- A guard ahead of a pipe crawler's camera, which meets the ground first when the crawler is lowered nose down.
- Datum: the front faces of the two side housings, on the mid-plane, at the height of the sockets.
- Sockets: 10.1 mm bore, 14 mm deep, 52 mm to each side. An M5 set screw enters each from outside, 7 mm behind the face.
- The camera fork's nose is 208 mm ahead. It sweeps a 54 mm radius about an axis at least 82 mm up.
- From 7 to 51 mm ahead, an 86 mm wide foot sinks to 4 mm below the sockets' axis.
- Loads: 191 N along the crawler on landing; about 100 N upward when someone lifts the front by it.
- Sewage and grit.
- Yearly need: 150.

One 10 mm rod of stainless 304 does the job with a single bend. Two straight legs of 198 mm run into a half circle of 52 mm radius, which joins the sockets' spacing directly. At more than five diameters the rod bends without trouble.

The loop reaches 241 mm ahead of the housings, 33 mm beyond the fork's nose. The legs run straight past the sinking foot, with 4 mm free on each side.

The rod's ends bottom in the sockets, so a landing pushes on the housings and not on the set screws. Lifting by the tip bends the legs where they enter: 100 N × 236 mm / 2 legs / 98 mm³ = 120 MPa, below the yield of annealed 304, about 205 MPa. The ends are chamfered 0.5 mm to find their bores.

The model, in CadQuery:

```python
"""Front loop. The origin is the half circle's centre, 184 mm ahead of the brief's datum; x points rearward, to the sockets.

SIDE_FRONT and LOOP_BEND_X count from the crawler's middle axle, also rearward.
"""

import cadquery as cq

LEAD_IN = 0.5
SIDE_FRONT = -157
ROD_D = 10
LOOP_Y = 52
LOOP_BEND_X = -341
LOOP_SOCKET = 14

leg = SIDE_FRONT + LOOP_SOCKET - LOOP_BEND_X
path = (
    cq.Workplane("XY")
    .moveTo(leg, -LOOP_Y)
    .lineTo(0, -LOOP_Y)
    .threePointArc((-LOOP_Y, 0), (0, LOOP_Y))
    .lineTo(leg, LOOP_Y)
)
result = (
    cq.Workplane("YZ", origin=(leg, -LOOP_Y, 0))
    .circle(ROD_D / 2)
    .sweep(path)
    .faces(">X")
    .edges()
    .chamfer(LEAD_IN)
)
```
